We need an idler for the back of a car's accessory belt, 150,000 a year. The belt is 21.4 mm wide, must not bend round less than 55 mm diameter, and loads the pulley with 570 N. It runs on a 6203 bearing, 40 mm outside and 12 mm wide, whose middle lies in the belt's middle plane. The bearing must not creep out in service. Below that plane, a fixed shield of 34 mm diameter ends 9 mm away and the arm's flat top 16.5 mm away. Above it, a 38 mm dust cover stands 8.5 mm up. Expect splash, grit and 120 °C.

The belt's back needs only a plain cylinder, so I draw this pulley from 2 mm DC01 sheet. An outer wall carries the belt, a flat front turns inwards, and a reverse-drawn inner wall holds the bearing. It is a single thickness of sheet with no weld.

The running face is 66 mm in diameter and 24 mm wide. Turning it removes nearly all of the drawing radius and leaves a 23.4 mm flat, 2 mm more than the belt.

The seat is turned 0.03 mm under the bearing's 40 mm for a press fit. The bearing stops on an inward lip, which puts its middle in the belt plane, and six small lugs staked over the other face hold it there. The lip ends 7.7 mm below the plane, 1.3 mm clear of the shield. Black paint protects the steel; the seat is masked.

The model, in FreeCAD:

```python
"""Smooth pulley."""

import math

import FreeCAD as App
import Part
from FreeCAD import Vector

STOCK = 0.5  # on the running face
BEARING_D = 40
BEARING_W = 12
SMOOTH_R, SMOOTH_W, SHEET, SEAT_TIGHT = 33, 24, 2, 0.03  # the six-rib belt is 21.4 wide
LIP_R, STAKES, STAKE = 18, 6, 0.7  # the lip reaches 1 mm further in than LIP_R; it and the staked lugs hold the bearing


def outline(*corners):
    """A closed outline; a third number rounds that corner, which must be square and not the last."""
    points = [Vector(c[0], 0, c[1]) for c in corners]
    edges = []
    last = points[-1]
    for i, corner in enumerate(corners):
        point = points[i]
        radius = corner[2] if len(corner) == 3 else 0
        back = (points[i - 1] - point).normalize() * radius
        ahead = (points[(i + 1) % len(points)] - point).normalize() * radius
        edges.append(Part.LineSegment(last, point + back).toShape())
        if radius:
            middle = point + (back + ahead) * (1 - math.sqrt(0.5))
            edges.append(Part.Arc(point + back, middle, point + ahead).toShape())
        last = point + ahead
    return Part.Face(Part.Wire(edges))


def turned(*corners):
    """An outline in (radius, z), revolved about z."""
    return outline(*corners).revolve(Vector(0, 0, 0), Vector(0, 0, 1), 360)


def pulley_skin(inset, hole_r=LIP_R - 1, rim_z=-SMOOTH_W / 2):
    """The drawn shell's upper face, or with inset its lower one, from the rim to the centre hole."""
    top, seat, lip = SMOOTH_W / 2 + 0.7 - inset, BEARING_D / 2 - 0.3 + inset, 0.3 - BEARING_W / 2 - inset
    face = SMOOTH_R + STOCK - inset
    return [(face, rim_z), (face, top, 3 - inset), (seat, top, 5 - inset), (seat, lip, 1 + inset), (hole_r, lip)]


def smooth_blank():
    """Seat, front and running face are turned, which takes off nearly all of the drawing radius."""
    top, seat, lip = SMOOTH_W / 2, (BEARING_D - SEAT_TIGHT) / 2, -BEARING_W / 2
    shell = turned(*pulley_skin(0), *reversed(pulley_skin(SHEET)))
    return shell.cut(
        turned((0, lip), (seat, lip, 0.2), (seat, top), (SMOOTH_R, top), (SMOOTH_R, -15), (40, -15), (40, 15), (0, 15))
    )


def seat_blocks(depth, height, z):
    """Blocks spaced evenly round the seat, centred on its wall and standing on z."""
    block = Part.makeBox(depth, 3, height, Vector(seat - depth / 2, -1.5, z))
    return [block.rotated(Vector(0, 0, 0), Vector(0, 0, 1), i * 360 / STAKES) for i in range(STAKES)]


seat = (BEARING_D - SEAT_TIGHT) / 2
lugs = seat_blocks(2 * STAKE, 1, BEARING_W / 2)
notches = seat_blocks(0.6, 3, BEARING_W / 2 + 1)  # the notches that the lugs are pushed out of

result = smooth_blank().fuse(lugs).cut(notches).removeSplitter()
Part.show(result)
```
